This housing carries a robot vacuum's roller and its drive, and lets them follow the floor. Datum: robot's centre, nose −y, ground z = 0.

- Roller: 40 across, 164 long, axis along x at y = −15, z = 20. Its free end turns in a loose bearing cap at x = −92 to −83.5, which this housing locates crosswise and the guard holds endways. Roller and cap slide 5.5 toward −x, off the drive, and come out downward.
- Its gear has a 12 mm journal at x = 86. An idler on a 2 mm pin stands at z = 43.2, and the motor at z = 60.3: face at x = 86, 10 mm boss, two M2.5 holes 16 apart. Gears and the 2 mm wall behind them take 12.5 from that face, which leaves 10.5 clear.
- Chassis forks at x = ±60.4 to ±63.2 take 5 mm journals at y = −49, z = 28. The roller may sink 0.9 and must rise about 5.
- Chassis floor: top at z = 22, opening x −101.5 to 102.8, y −42 to 12. Deck at z = 80.3.
- Dusty air leaves at y = 0 through 64 × 12, centred at z = 48.
- A guard clips on below z = 7.
- Peak roller torque 0.2 N m; grit, damp.
- 50,000 yearly.

Hood, gear case and motor seat are one nylon moulding, so a single tool fixes the gear centres of 23.2 and 17.1 mm. Nylon is tough enough for grit and for knocks from the floor.

The hood has an inner radius of 22 mm, 2 mm more than the roller, and 2 mm walls. It is open below, so once the guard is off the roller slides sideways off its drive and comes out. Small catches along both long sides hold that guard.

Two arms run forward to 5 mm trunnions at y = −49. The roller's axis lies 34 mm behind them, so 8.3° lifts it by 5 mm. A rest at the far end stands at z = 23.7. It meets the chassis floor after 1.5° of drop, which is 0.9 mm at the roller.

A box on the hood's back leads the air to the 64 × 12 mm throat. The core forms the hood, and three slides form the gear case, the motor's seat and the throat.

The model, in CadQuery:

```python
"""Brush housing."""

import math
import cadquery as cq

DRAFT = 0.6
SMALL_PILOT = 1.7
PRESS = 0.06  # steel pins in plastic; their knurls stand 0.1 a side prouder and are not drawn
FLOOR_Z = (19.5, 22)
THROAT_X, THROAT_Y, THROAT_Z = 32, 0, (42, 54)  # on the brush housing
FINE, COARSE = 0.6, 0.8
PINION = 12
FIRST = 45
CASE_WALL = 2
GEAR_PIN = 2
JOURNAL = 12
MOTOR_D = 27.7
MOTOR_BOSS = 10
MOTOR_HOLES = 8
ROLLER_Y = -15
ROLLER_D = 40
IDLER, ROLLER_GEAR = 20, 38
IDLER_Z = ROLLER_D / 2 + COARSE * (IDLER + ROLLER_GEAR) / 2
BRUSH_MOTOR_Z = IDLER_Z + FINE * (PINION + FIRST) / 2
HOOD_X, HOOD_R, HOOD_LOW = (-98, 86), 22, 7
BRUSH_CASE_R, BRUSH_CASE_DEPTH = (18.6, 15), 12.5
BRUSH_PIVOT = (-49, 28)
BRUSH_PIVOT_X = 60
BRUSH_DROP, REST_Y = 1.5, ROLLER_Y + HOOD_R + 9  # the housing sinks so many degrees before its rest meets the chassis, and keeps the roller down when the mop pads raise the robot
REST_Z = round(FLOOR_Z[1] + (REST_Y - BRUSH_PIVOT[0]) * math.tan(math.radians(BRUSH_DROP)), 1)


def polar(r, angle, about=(0, 0)):
    return (about[0] + r * math.cos(math.radians(angle)), about[1] + r * math.sin(math.radians(angle)))


def block(x, y, start, end, draft=DRAFT):
    """A block over two ranges, true at start and narrowing by the draft towards end."""
    return (
        cq.Workplane("XY", origin=(sum(x) / 2, sum(y) / 2, start))
        .rect(abs(x[1] - x[0]), abs(y[1] - y[0]))
        .extrude(end - start, taper=draft)
    )


def hood(start, end, grow=0, low=HOOD_LOW):
    r = HOOD_R + grow
    top = ROLLER_D / 2 + r
    return (
        cq.Workplane("YZ", origin=(start, 0, 0))
        .polyline([(ROLLER_Y - r - 0.4, low), (ROLLER_Y + r + 0.4, low), (ROLLER_Y + r - 0.3, top), (ROLLER_Y - r + 0.3, top)])
        .close()
        .extrude(end - start)
        .edges("|X and >Z")
        .fillet(r - 0.5)
    )


def link(plane, a, b, ra, rb=None):
    """Two circles and their tangents."""
    rb = rb or ra
    way = math.degrees(math.atan2(b[1] - a[1], b[0] - a[0]))
    side = math.degrees(math.acos((ra - rb) / math.dist(a, b)))
    return (
        plane.moveTo(*polar(ra, way + side, a))
        .threePointArc(polar(ra, way + 180, a), polar(ra, way - side, a))
        .lineTo(*polar(rb, way - side, b))
        .threePointArc(polar(rb, way, b), polar(rb, way + side, b))
        .close()
    )


def brush_case_outline(plane, inset=0):
    return link(plane, (0, 0), (BRUSH_MOTOR_Z - ROLLER_D / 2, 0), BRUSH_CASE_R[0] - inset, BRUSH_CASE_R[1] - inset)


(x0, x1), front, back, (py, pz) = HOOD_X, ROLLER_Y - HOOD_R - 2, ROLLER_Y + HOOD_R, BRUSH_PIVOT
motor_u = BRUSH_MOTOR_Z - ROLLER_D / 2
screws = [(8, -19.4), (motor_u + 10.5, 0)]
place = cq.Plane(origin=(x1, ROLLER_Y, ROLLER_D / 2), xDir=(0, 0, 1), normal=(1, 0, 0))


def case_plane(height):
    return cq.Workplane(place).workplane(offset=height)


housing = hood(x0 - 2.4, x1 + 2, 2)
housing = housing.union(block((-THROAT_X - 4, THROAT_X + 4), (ROLLER_Y - 1, THROAT_Y + 0.3), ROLLER_D / 2, THROAT_Z[1] + 3))

for s in (-1, 1):
    x = (s * (BRUSH_PIVOT_X - 2.8), s * BRUSH_PIVOT_X)
    arm = (
        cq.Workplane("YZ", origin=(x[0], 0, 0))
        .polyline([(py - 4, pz - 4), (ROLLER_Y, pz - 4), (ROLLER_Y, pz + 12), (py - 4, pz + 4)])
        .close()
        .extrude(x[1] - x[0])
        .edges("|X and <Y")
        .fillet(3.9)
        .intersect(block(x, (-100, 100), pz - 4, pz + 12))
    )
    pivot = cq.Workplane("YZ", origin=(s * (BRUSH_PIVOT_X - 1), py, pz)).circle(2.5).extrude(s * 5)
    housing = housing.union(arm).union(block(x, (front - 0.9, front + 2), pz - 4, HOOD_LOW)).union(pivot)

housing = housing.union(block((x0, x0 + 3), (ROLLER_Y, REST_Y), REST_Z, REST_Z + 6))  # rests on the chassis when the robot is lifted
housing = housing.union(block((x0, x0 + 3), (back, back + 2.9), REST_Z, HOOD_LOW))

motor_wall = (
    cq.Workplane("XZ", origin=(0, ROLLER_Y + 16.2, 0))
    .polyline([(x1 - 0.2, 36), (x1 + 1, 36), (x1 + 1, THROAT_Z[1] + 3.5), (x1, THROAT_Z[1] + 3.5)])
    .close()
    .extrude(32.4)
    .cut(case_plane(-1).center(motor_u, 0).circle((MOTOR_D + 0.6) / 2).extrude(1))
)
housing = housing.union(motor_wall)

# catches for the guard
for x in (-45, 45):
    for s in (-1, 1):
        y = ROLLER_Y + s * (HOOD_R + 2.2)
        housing = housing.union(block((x - 4, x + 4), (y - 1, y + 1), HOOD_LOW, 8.4))

housing = housing.cut(
    block((x0 - 9, x0 + 0.3), (-50, 50), HOOD_LOW - 1, 50, 0)
    .cut(block((x0 - 2.4, 0), (-60, 60), HOOD_LOW - 1, 50))
)
housing = housing.cut(
    hood(x0 - 1, x1, 0, HOOD_LOW - 1)
    .intersect(block((x0 - 0.2, x1), (-60, 60), HOOD_LOW - 1, 50))
)
housing = housing.cut(block((-THROAT_X - 2, THROAT_X + 2), (ROLLER_Y + 1, THROAT_Y - 1.7), ROLLER_D / 2 - 1, THROAT_Z[1] + 1))
throat = (
    cq.Workplane("XZ", origin=(0, THROAT_Y + 1, sum(THROAT_Z) / 2))
    .rect(2 * THROAT_X, THROAT_Z[1] - THROAT_Z[0])
    .extrude(4)
    .edges("|Y")
    .fillet(2)
)
housing = housing.cut(throat)

rim = case_plane(BRUSH_CASE_DEPTH)
depth = BRUSH_CASE_DEPTH - CASE_WALL
case = (
    brush_case_outline(rim).extrude(-depth, combine=False, taper=-DRAFT)
    .union(brush_case_outline(case_plane(0), -0.1).extrude(CASE_WALL))
    .cut(brush_case_outline(case_plane(BRUSH_CASE_DEPTH), 1.7).extrude(-depth, taper=DRAFT))
)
for screw, end in zip(screws, [(7.6, -18.4), (screws[1][0] + 1.6, 0)]):
    case = case.union(link(case_plane(BRUSH_CASE_DEPTH), screw, end, 2.4).extrude(1 - BRUSH_CASE_DEPTH, taper=-DRAFT))
housing = housing.union(case)

for d, points in [
    (JOURNAL + 0.2, [(0, 0)]),
    (GEAR_PIN - PRESS, [(IDLER_Z - ROLLER_D / 2, 0)]),
    (MOTOR_BOSS + 0.1, [(motor_u, 0)]),
    (2.8, [(motor_u, -MOTOR_HOLES), (motor_u, MOTOR_HOLES)]),
]:
    housing = housing.cut(case_plane(-0.3).pushPoints(points).circle(d / 2).extrude(CASE_WALL + 0.3))
for screw in screws:
    housing = housing.cut(
        case_plane(BRUSH_CASE_DEPTH).pushPoints([screw]).circle(SMALL_PILOT / 2).extrude(3.5 - BRUSH_CASE_DEPTH, taper=DRAFT)
    )

result = housing
```
